This line feeds one propellant from an isolation valve to the valve of a 500 N rocket engine. Each of the two engines has two, so four are needed for the year's one craft.

Take the crossing of the two valves' axes as datum.

- The engine valve's axis is upright. Its socket, 9.63 in bore and 10 deep, opens downward, and its floor is 75 above the datum. The valve is of titanium, and the line is welded to it at the socket's mouth.
- The isolation valve's stub is level. It is a titanium tube, 9.53 outside and 7.73 inside, and its end is 550 from the datum. The joint there is a butt weld.

The fluid is nitrogen tetroxide or monomethylhydrazine, up to 0.11 kg/s at 1.44 g/cm³. Relief valves open at 22 bar. As the deck warms, the ends shift by up to 0.3 mm against each other. No joint may leak in five years.

Two ends at right angles ask for an L in one piece, with no joint between its welds. I bend it from titanium grade 2 tube, which both propellants tolerate and which welds to the titanium stub.

The stub sets 9.53 x 0.9, so that the butt weld meets equal walls. At 22 bar the hoop stress is 2.2 × 7.73 / (2 × 0.9) = 9.4 MPa, far below the metal's yield of about 275. At 0.11 kg/s the oxidiser runs at 1.6 m/s through the 47 mm² bore.

The bend has a radius of 30, about three diameters, and leaves straights of 45 and 520. The short end enters its socket; the long one is trimmed to the stub. The L also takes up the shift. The socket holds 10 mm of the short leg, so 65 are free to bend. Even if they took the whole 0.3 mm with the corner kept from turning, they would see 6 × 105,000 × 0.3 × 4.77 / 65² = about 210 MPa, still below the yield.

The part in CadQuery (millimetres):

```python
"""Engine pipe."""

import math
import cadquery as cq

HALF_Y = 660
Z_TOP = 2865
PANEL = 20
INNER_Y = HALF_Y - PANEL
PIPE = 9.53
PIPE_WALL = 0.9
PIPE_BEND = 30
PORT_Z = 2730
ISOLATOR_STUB = 90
ENGINE_PLATE_T = 6
STAND_OFF = 14
VALVE_LENGTH = 90


def sin(angle):
    return math.sin(math.radians(angle))


def cos(angle):
    return math.cos(math.radians(angle))


def bent(d, wall, first, angle, radius, last):
    """Tube that starts along +z and bends once toward +x; first and last are its straights."""
    x, z = radius * (1 - cos(angle)), first + radius * sin(angle)
    line = (
        cq.Workplane("XZ")
        .moveTo(0, 0)
        .lineTo(0, first)
        .threePointArc(
            (radius * (1 - cos(angle / 2)), first + radius * sin(angle / 2)), (x, z)
        )
        .lineTo(x + last * sin(angle), z + last * cos(angle))
    )
    return cq.Workplane("XY").circle(d / 2).circle(d / 2 - wall).sweep(line)


def elbow(first, angle, radius, last):
    """The straights of a tube whose legs measure first and last to their corner."""
    cut = radius * math.tan(math.radians(angle / 2))
    return first - cut, angle, radius, last - cut


VALVE_Z = Z_TOP + ENGINE_PLATE_T + STAND_OFF - VALVE_LENGTH
STUB_Y = INNER_Y - ISOLATOR_STUB
ENGINE_BEND = (VALVE_Z + 10 - PORT_Z, 90, PIPE_BEND, STUB_Y)


def make_engine_pipe():
    """Drawn upside down: z = 0 is the end on the socket's floor, z points down to the datum at z = 75, and x runs toward the isolation valve. The long leg is drawn as trimmed."""
    return bent(PIPE, PIPE_WALL, *elbow(*ENGINE_BEND))


result = make_engine_pipe()
```
